This closes the upper end of a spring cartridge that presses a vacuum breaker's contacts together. Datum is the top of the spring. The spring is 35 mm outside and 23 mm inside, about 40 mm long when fitted, and pushes with up to 2.0 kN. A spigot on the lower seat fills its bottom 14 mm. A central pin comes up through the spring and ends in a male thread, M14 x 1 and 20 mm long, which starts at a 16 mm shoulder 16 mm below the datum. The cap must screw onto it, with the spring squeezed, and be held by a spanner. Above the datum, an insulating rod begins at 7 mm; an M10 stud runs up into it out of the hollow pin, so the cap must be open at the top, and the whole cartridge may be set up to 2.5 mm toward it. Around it there is a bore of 80 mm. 1200 a year.

Height is the tight dimension: 7 mm less 2.5 mm of setting leaves 4.5 mm above the spring. The flange is therefore 4 mm thick, and the thread goes down into the spring instead of up.

A 22 mm spigot reaches 16 mm into the coil. It centres the 23 mm bore, and with the flange it gives 20 mm of length for the M14 x 1 thread. The lower spigot stays about 10 mm away.

The flange is a hexagon, 32 mm across flats. It covers the wire's centre line at 29 mm and takes a spanner directly. At 2.0 kN the spring bears 3.5 mm outside the spigot, which bends the flange with about 40 MPa.

I make it from C45 hexagon bar: turned, tapped and parted off, so the flats come with the stock. Zinc plating protects it.

CAD program (build123d, mm):

```python
"""Spring cap."""

from build123d import *

SEAT_SPIGOT = (22, 14)
SPRING_CAP, CAP_THREAD = (32, 4), 14  # across flats, thick
STUD_LONG = 20
O = (0, 0)
CUT = Mode.SUBTRACT
THROUGH = 2500


def boss(d, start, end, along="z", at=(O,), mode=Mode.ADD):
    """Cylinders along an axis; at holds the other two coordinates of each, in the order x, y, z."""
    low = min(start, end)
    planes = [{"x": Plane((low, u, v), z_dir=(1, 0, 0)), "y": Plane((u, low, v), z_dir=(0, 1, 0)), "z": Plane((u, v, low))}[along] for u, v in at]
    add([Solid.make_cylinder(d / 2, abs(end - start), plane) for plane in planes], mode=mode)


def holes(d, at=(O,), along="z", start=-THROUGH, end=THROUGH):
    boss(d, start, end, along, at, CUT)


def prism(sketch, start, end, along="z", mode=Mode.ADD):
    """Extrudes a sketch, whose two coordinates are the other two in the order x, y, z."""
    plane, way = {"x": (Plane.YZ.offset(start), (1, 0, 0)), "y": (Plane.XZ.offset(-start), (0, 1, 0)), "z": (Plane.XY.offset(start), (0, 0, 1))}[along]
    extrude(sketch.moved(plane.location), amount=end - start, dir=way, mode=mode)


def hexagon(across_flats, at=(O,)):
    with BuildSketch() as sketch:
        with Locations(*at):
            RegularPolygon(across_flats / 2, 6, major_radius=False)
    return sketch.sketch


WIPE_SHOULDER = SPRING_CAP[1] - STUD_LONG

with BuildPart() as part:
    prism(hexagon(SPRING_CAP[0]), 0, SPRING_CAP[1])
    boss(SEAT_SPIGOT[0], WIPE_SHOULDER, 0)
    holes(CAP_THREAD)

result = part.part
```
